- A joint's axle turns a potentiometer through this part. The angle must arrive without play, and the two shafts may be slightly out of line.
- Axle end: head 10.4 mm across, with a slot 7 mm wide and 3.5 mm deep right across it.
- Potentiometer shaft: a blade 2.98 mm thick and 6 mm wide, which enters the slot to 0.5 mm above its floor.
- Surroundings: a fixed round bore of 13 mm about the same axis.
- Load: only the potentiometer's friction; the joint moves at up to about 65°/s, to and fro.
- The axle already runs in two ball bearings and must not gain a third.
- Dry laboratory air, perhaps a trace of bearing grease.
- 6 a year.

A rigid tongue would either rattle in the slot or act as a third bearing. A soft piece squeezed between slot and blade does neither. I cut it by laser from 3 mm nitrile sheet, which withstands grease, and at six pieces no die is worth making.

The outside is 7.3 mm wide for the 7 mm slot, and the eye is 2.68 mm for the 2.98 mm blade. Each flank is thus 2.31 mm free and 2.01 mm fitted, a squeeze of 13 %, so no gap opens when the motion reverses.

The eye is 6.4 mm long and leaves the blade 0.2 mm at each edge to sit off centre. The piece is 11 mm long, to fill the slot from end to end. Its 2 mm corners keep it 0.6 mm clear of the surrounding bore. At 3 mm thick it lies below the slot's mouth.

The model, in CadQuery:

```python
"""Flexible coupling."""

import cadquery as cq

AXLE_SLOT_W = 7
POT_BLADE_T = 2.98
COUPLING_L, COUPLING_T, COUPLING_R, COUPLING_SQUEEZE = 11, 3, 2, 0.15  # the squeeze at each flank of slot and blade
COUPLING_EYE_L, COUPLING_EYE_R = 6.4, 0.5


def coupling_eye():
    return (
        cq.Workplane("XY")
        .rect(COUPLING_EYE_L, POT_BLADE_T - 2 * COUPLING_SQUEEZE)
        .extrude(COUPLING_T)
        .edges("|Z")
        .fillet(COUPLING_EYE_R)
    )


coupling = (
    cq.Workplane("XY")
    .rect(COUPLING_L, AXLE_SLOT_W + 2 * COUPLING_SQUEEZE)
    .extrude(COUPLING_T)
    .edges("|Z")
    .fillet(COUPLING_R)
    .cut(coupling_eye())
)

result = coupling
```
